- Joins a drone's motor pod to the end of its arm, and holds a lamp in the same end. 1,200 are needed a year.
- Datum: where the rotor's upright axis crosses the arm's axis; x outward, z up.
- Arm: carbon tube, 40 mm outside, ending at x = -2. The pod slides on from outside, and the joint must neither turn nor creep.
- Pod: a flat base at z = 23, held by M4 screws at x = -12 and 27, y = ±14.5.
- Leads rise from the tube into the pod through an 18 mm rubber bush at x = 8.
- Lamp: a 40 mm spigot from x = 20 to its flange at x = 34, with an M3 thread in each side at x = 28.
- Proof load: 390 N upward on the rotor's axis.
- Vibration, spray, detergent.

The section is the same from end to end: a ring, a flat saddle and two lugs. At 86 mm each, a year's clamps use 103 m of profile, so a dedicated 6063 extrusion pays for its die and leaves little milling.

The bore is finished to 40.04 mm for the tube, in a ring of 23 mm outer radius. A 2 mm slit between the lugs lets three M4 screws close it. Two cross cuts divide the lower half into three bands, one for each screw, so the lamp's spigot is gripped separately from the tube. Rivet holes at x = -18 lock the tube against turning.

The saddle is 38 mm wide, with four tapped holes for the pod. The 18 mm hole for the leads starts just beyond the tube's end, so the tube needs no cut-out. The lugs end in a 34 mm wide foot. The clamp is anodised black.

The part in build123d (millimetres):

```python
"""Motor clamp."""

import math
from build123d import *

CLEAR = {2: 2.4, 3: 3.4, 4: 4.5, 5: 5.5, 6: 6.6}  # clearance holes, ISO 273
LEAD_IN = 0.5  # chamfer at the mouths of seats
TUBE_D = 40
RIVET_HOLE = 4.1
CLAMP_FROM, CLAMP_TO, CLAMP_R, CLAMP_SADDLE = -52, 34, 23, 38
CLAMP_TOP = CLAMP_R
CLAMP_BORE = TUBE_D + 0.04  # H8
LUG_W, SLIT, FOOT_Z, FOOT_W, FOOT_T = 16, 2, -39, 34, 3
PINCH_X, PINCH_Z = (-43, -10, 24), -29
BAND_CUTS, BAND_CUT_W, BAND_CUT_TOP, BAND_SEAM = (-34, 14), 1.5, 6, 1
CLAMP_RIVET_X, LAMP_SCREW_X = -18, 28
POD_WIRE_X = 8
POD_WIRE_D = 18
SADDLE_SCREWS = [(x, y) for x in (-12, 27) for y in (-14.5, 14.5)]
X, Y, Z = Vector(1, 0, 0), Vector(0, 1, 0), Vector(0, 0, 1)
ON_END = (Align.CENTER, Align.CENTER, Align.MIN)
CUT = Mode.SUBTRACT


def at(origin, z=Z, x=None):
    return Location(Plane(origin=origin, x_dir=x, z_dir=z))


def tan(angle):
    return math.tan(math.radians(angle))


def level(points, z):
    return [(x, y, z) for x, y in points]


def rod(d, length, points, way=Z, mode=Mode.ADD):
    with Locations(*[at(p, way) for p in points]):
        Cylinder(d / 2, length, align=ON_END, mode=mode)


def hole(d, depth, points, way=-Z):
    rod(d, depth, points, way, CUT)


def lead_in(d, points, way=-Z, size=LEAD_IN, slope=45):
    with Locations(*[at(p, way) for p in points]):
        Cone(d / 2 + size, d / 2 - size, 2 * size / tan(slope), align=ON_END, mode=CUT)


def block(xs, ys, zs, mode=Mode.ADD):
    with Locations((sum(xs) / 2, sum(ys) / 2, sum(zs) / 2)):
        Box(abs(xs[1] - xs[0]), abs(ys[1] - ys[0]), abs(zs[1] - zs[0]), mode=mode)


def outline(points, radius=0, plane=Plane.XY):
    """A face through the corners; a third number at a corner is its own radius."""
    face = Face(Wire.make_polygon([p[:2] for p in points]))
    for p in points:
        if r := p[2] if len(p) > 2 else radius:
            face = face.fillet_2d(r, [face.vertices().sort_by_distance((*p[:2], 0))[0]])
    return plane * (face if face.normal_at().Z > 0 else -face)


def panel(xs, ys, radius=0, plane=Plane.XY):
    return outline([(xs[0], ys[0]), (xs[1], ys[0]), (xs[1], ys[1]), (xs[0], ys[1])], radius, plane)


def clamp_section(bore=CLAMP_BORE):
    with BuildSketch(Plane.YZ.offset(CLAMP_FROM), mode=Mode.PRIVATE) as section:
        Circle(CLAMP_R)
        add(panel((-CLAMP_SADDLE / 2, CLAMP_SADDLE / 2), (0, CLAMP_TOP), 1))
        add(panel((-LUG_W / 2, LUG_W / 2), (FOOT_Z, 0)))
        add(panel((-FOOT_W / 2, FOOT_W / 2), (FOOT_Z, FOOT_Z + FOOT_T), 1))
        Circle(bore / 2, mode=CUT)
    return section.sketch


with BuildPart() as clamp:
    extrude(clamp_section(), CLAMP_TO - CLAMP_FROM)
    lead_in(CLAMP_BORE, [(CLAMP_FROM, 0, 0)], X)
    block((CLAMP_FROM, CLAMP_TO), (-SLIT / 2, SLIT / 2), (FOOT_Z, 0), CUT)
    for x in BAND_CUTS:
        block((x - BAND_CUT_W / 2, x + BAND_CUT_W / 2), (-CLAMP_R, CLAMP_R), (FOOT_Z, -BAND_CUT_TOP), CUT)
    for side in (-1, 1):  # the outer cut runs on up both flanks as a seam
        block((BAND_CUTS[1] - BAND_CUT_W / 2, BAND_CUTS[1] + BAND_CUT_W / 2), (side * (CLAMP_R - BAND_SEAM), side * CLAMP_R), (-CLAMP_R, CLAMP_R), CUT)
    hole(CLEAR[4], LUG_W / 2, [(x, 0, PINCH_Z) for x in PINCH_X], Y)
    hole(4, LUG_W / 2, [(x, 0, PINCH_Z) for x in PINCH_X], -Y)
    hole(RIVET_HOLE, 2 * CLAMP_R, [(CLAMP_RIVET_X, CLAMP_R, 0)], -Y)
    hole(CLEAR[3], 2 * CLAMP_R, [(LAMP_SCREW_X, CLAMP_R, 0)], -Y)
    hole(4, CLAMP_TOP - 10, level(SADDLE_SCREWS, CLAMP_TOP))
    hole(POD_WIRE_D, CLAMP_TOP - 10, [(POD_WIRE_X, 0, CLAMP_TOP)])

result = clamp.part
```
